A robot's tool shaft slides through two nuts and must not fall or be driven out of them downward. This part, near the shaft's top end, is the stop.

- Shaft: 20 mm, hardened, with ball grooves; it can't be drilled or threaded here.
- Under the part sits a polyurethane buffer ring, 32 mm outside and 3 mm thick. Its top face must lie 13 mm below the shaft's end. At the end of travel it lands on a nut of 39.5 mm diameter.
- Shaft and part rise through a 40.6 mm bore in the cover, turning as they go. Nothing may touch it.
- The lift drive can push with 450 N against the stop.
- It must come off with a hex key for service, and it is in view and handled.
- 1,500 a year.

A hardened, grooved shaft leaves clamping as the way to hold on, so this is a slit ring with one cross screw. Stainless steel 303 turns well and needs no coating in a place that is seen and touched.

The ring is 13 mm high, so it ends flush with the shaft when its lower face sits on the buffer. At 37 mm outside it covers the whole 32 mm buffer and passes the 40.6 mm bore with 1.8 mm all round.

A 1 mm slit runs through one side. An M4 x 12 screw crosses it 14.4 mm from the axis, which leaves 2 mm of metal between its hole and the shaft. The head sits in a side pocket. Its corner reaches a radius of about 19.5 mm, still 0.8 mm inside the cover's bore.

Both ends of the bore and the outside are chamfered, for assembly and for hands. The grip against a hard landing should be tested.

The part in build123d (millimetres):

```python
"""Upper collar. Its lower face, which lies on the buffer 13 mm below the shaft's end, is z = 0; z points up the shaft."""

import math
from build123d import *

CLEAR = {3: 3.4, 4: 4.5, 5: 5.5, 8: 9}
SINK_D = {3: 6.5, 4: 7.5, 5: 10}
LEAD_IN = 0.5
POINT = 140
UP = (Align.CENTER, Align.CENTER, Align.MIN)
SHAFT_D = 20
LOWER_COLLAR, UPPER_COLLAR = (36, 18), (37, 13)
COLLAR_SCREW_X, COLLAR_SEAT, SLIT = 14.4, 4, 1
PIN_D = 6
PIN_IN = 5
PIN_ANGLE = 54
PIN_Z = 13.5


class Drilled(BasePartObject):
    """A hole down from the place; with point, it ends in the drill's cone."""

    def __init__(self, d, deep, point=False):
        tip = d / 2 / math.tan(math.radians(POINT / 2)) * point
        corners = [(0, 0, 0), (d / 2, 0, 0), (d / 2, 0, -deep), (0, 0, -deep - tip)]
        super().__init__(Solid.revolve(Face(Wire.make_polygon(corners)), 360, Axis.Z), mode=Mode.SUBTRACT)


def section(*corners):
    """The half section of a round piece, from (diameter, z) corners."""
    with BuildSketch(Plane.XZ) as sketch:
        with BuildLine():
            Polyline([(d / 2, z) for d, z in corners], close=True)
        make_face()
    return sketch.sketch


def collar_profile(size):
    d, h = size
    return ([(d - 1, 0), (d, LEAD_IN), (d, h - LEAD_IN), (d - 1, h)], [(SHAFT_D + 1, 0), (SHAFT_D, LEAD_IN), (SHAFT_D, h - LEAD_IN), (SHAFT_D + 1, h)])


def collar_screw(size):
    """The place of a collar's clamp screw, which crosses the slit."""
    return Pos(COLLAR_SCREW_X, -COLLAR_SEAT, min(size[1] / 2, 7)) * Rot(90, 0, 0)


COLLAR_PIN = Rot(0, 0, PIN_ANGLE) * Pos(LOWER_COLLAR[0] / 2, 0, PIN_Z) * Rot(0, 90, 0)
size = UPPER_COLLAR

outside, inside = collar_profile(size)
with BuildPart() as ring:
    revolve(section(*outside, *inside[::-1]), Axis.Z)
    with Locations((size[0] / 2, 0, 0)):
        Box(size[0] / 2 + 2, SLIT, size[1], align=UP, mode=Mode.SUBTRACT)
    with Locations(collar_screw(size)):
        Cylinder(SINK_D[4] / 2, 15, align=UP, mode=Mode.SUBTRACT)
        Drilled(CLEAR[4], COLLAR_SEAT)
        Drilled(4, 20)
    if size is LOWER_COLLAR:
        with Locations(COLLAR_PIN):
            Drilled(PIN_D, PIN_IN)

result = ring.part
```
